- Keeps a gas spring's eye in place on a cross bar in the tipping linkage of a plastering machine.
- The bar's end is 10 mm in diameter. The eye, 18 mm across, sits on it against a shoulder.
- Outboard of the eye's 10 mm seat, 36.8 mm of bar is bare up to the face of a steel lever, which is fixed to the bar's end.
- The eye turns about 13 degrees on the bar at each trip. It must not wander outboard.
- A steel wall stands 18 mm from the bar's axis.
- The spring's body is 15 mm across and starts 10 mm from the bar's axis. It is wider than the eye's seat, and overhangs the bare length of bar by 2.5 mm.
- The spring's 400 N acts across the bar, so only light side forces reach this part.
- Mortar dust, no lubrication.
- 600 a year.

This is a spacer that one neighbour rubs against, without oil and in dust. Acetal slides dry on steel and doesn't rust to the bar, so I turn it from acetal rod.

The length is the bare length of bar, 36.8 mm. The eye then keeps only the play of its own seat. The bore is 10.2 mm, a loose sliding fit on the 10 mm bar, with 0.2 mm of play.

The outside diameter must stay under 20 mm, to clear the spring's body. I choose 16 mm: the end face then covers most of the eye's 18 mm side, the wall is 2.9 mm thick, and 2 mm remains to the spring's body and 10 mm to the steel wall. Both outer edges have 0.5 mm chamfers. It needs no fixing, because the lever holds it on.

CAD program (CadQuery, mm):

```python
"""Link sleeve."""

import cadquery as cq

OUTER_X = 374
LEVER_GAP = 5.8
LEVER_SPACER_D = 16
LEVER_SPACER_BORE = 10.2
ROCKER_X = OUTER_X + LEVER_GAP
LINK_X = 338
EYE_SEAT = 10
LUG_X = LINK_X + EYE_SEAT / 2
LINK_SLEEVE_L = ROCKER_X - LUG_X
d = LEVER_SPACER_D
bore = LEVER_SPACER_BORE
length = LINK_SLEEVE_L
edge = 0.5

result = (
    cq.Workplane("XY")
    .circle(d / 2)
    .extrude(length)
    .edges("%CIRCLE")
    .chamfer(edge)
    .faces(">Z")
    .workplane(origin=(0, 0, length))
    .hole(bore)
)
```
